Design the shaft of a 35 W motor that drives a vacuum pump through a jaw coupling. Stations run from the front face of the front bearing toward the rear.
- Coupling hub: bore 6, from -7.5 to -0.5, held by one M3 set screw at its middle.
- Bearings: two 6200 (10 x 30 x 9), at 0 to 9 and 84.5 to 93.5. Their inner rings are pressed on; a wave washer pushes the rear one forward with 45 N.
- Rotor core: bore 14.5, 50 long, from 24 to 74. It is pressed on and must stop at the right place by itself.
- The rotor runs 0.2 mm from the stator, so every seat must run true to the others.
- Torque up to 0.45 N m, including a jam.
- Dry, up to about 100 °C.
- 4,000 a year.

Nothing slides on this shaft, so it needs no hardening. C45 bar is turned, given one milled flat, and ground on its seats so that they share one axis.

The core decides the steps. Behind it the shaft is 15, a shoulder that stops the core at 74. Under it the seat is 14.525, which grips the 14.5 bore by 0.025. In front it drops to 14.3, so the core slides on freely and is pressed only over its own length, led in by a 1 mm cone. A grinding wheel can't form a sharp corner between seat and shoulder: it would leave a radius about as high as the shoulder itself, 0.24 mm, and the sharp-edged core would ride up on it and stop short of 74. So a relief groove from 73 to 74, 14.1 in diameter, parts the two. Its floor lies 0.2 mm below the core's bore, which leaves room for a turning tool's nose radius of up to 0.2.

The bearing seats are 10.01 for a light press. The 14.3 and 15 diameters end exactly at 9 and 84.5 and serve as the bearings' shoulders.

The stub is 5.98 for the hub's 6 mm bore, with a flat 2.5 from the axis. There the set screw sees 450 / 2.5 = 180 N in a jam, and taking 5.5 mm as the weakened diameter, the shear stress is about 14 MPa. The flat ends 1 mm short of the bearing step.

The part in FreeCAD (millimetres):

```python
"""Motor shaft. Z runs toward the rear; the brief's station 0, the front face of the front bearing, lies at z = 36."""

import FreeCAD as App
import Part
from FreeCAD import Vector

SEAT = 32.5
JOURNAL = 10
COUPLING_AT = 13.5
COUPLING_L = 22
COUPLING_HUB = 7
COUPLING_BORE = 6
STUB_D, STUB_FLAT = COUPLING_BORE - 0.02, 2.5
FLANGE_T = 6
SHELL_L = 92.5
SHELL_AT = SEAT + FLANGE_T
SHIELD_AT = SHELL_AT + SHELL_L
CORE_AT = 60
CORE_L = 50
ROTOR_TIGHT = 0.025
BEARING_W = 9
WAVE_H = 1.5
SPINDLE_D = 14.5
SEAT_D = JOURNAL + 0.01  # m5 under the bearings
BEARINGS_AT = (SEAT + 3.5, SHIELD_AT - WAVE_H - BEARING_W)


def turned(profile):
    """A solid of revolution about Z through (r, z) points."""
    points = [Vector(r, 0, z) for r, z in profile]
    face = Part.Face(Part.makePolygon(points + points[:1]))
    return face.revolve(Vector(0, 0, 0), Vector(0, 0, 1), 360)


SPINDLE_STEP = COUPLING_AT + COUPLING_L
SPINDLE_ENDS = (SPINDLE_STEP - COUPLING_HUB, BEARINGS_AT[1] + BEARING_W)
SHOULDERS = (BEARINGS_AT[0] + BEARING_W, BEARINGS_AT[1])
SPINDLE_LEAD, CORE_SEAT, CORE_STOP = SPINDLE_D - 0.2, SPINDLE_D + ROTOR_TIGHT, 15  # diameters in front of the core, under it and behind it
RELIEF_D, RELIEF_W = 14.1, 1  # groove where the grinding wheel runs out, so that the core seats flat on its stop; nose radius 0.2 at most
MOTOR_SHAFT = [(STUB_D / 2 - 0.4, SPINDLE_ENDS[0]), (STUB_D / 2, SPINDLE_ENDS[0] + 0.4), (STUB_D / 2, SPINDLE_STEP), (SEAT_D / 2 - 0.3, SPINDLE_STEP),
               (SEAT_D / 2, SPINDLE_STEP + 0.5), (SEAT_D / 2, SHOULDERS[0]), (SPINDLE_LEAD / 2, SHOULDERS[0]), (SPINDLE_LEAD / 2, CORE_AT - 1), (CORE_SEAT / 2, CORE_AT),
               (CORE_SEAT / 2, CORE_AT + CORE_L - RELIEF_W), (RELIEF_D / 2, CORE_AT + CORE_L - RELIEF_W), (RELIEF_D / 2, CORE_AT + CORE_L),
               (CORE_STOP / 2, CORE_AT + CORE_L), (CORE_STOP / 2, SHOULDERS[1]),
               (SEAT_D / 2, SHOULDERS[1]), (SEAT_D / 2, SPINDLE_ENDS[1] - 0.5), (SEAT_D / 2 - 0.5, SPINDLE_ENDS[1])]

shaft = turned([(0, SPINDLE_ENDS[0]), *MOTOR_SHAFT, (0, SPINDLE_ENDS[1])])
flat = Part.makeBox(4, STUB_D, COUPLING_HUB, Vector(STUB_FLAT, -STUB_D / 2, SPINDLE_STEP - 1 - COUPLING_HUB))
shaft = shaft.cut(flat)

result = shaft
Part.show(result)
```
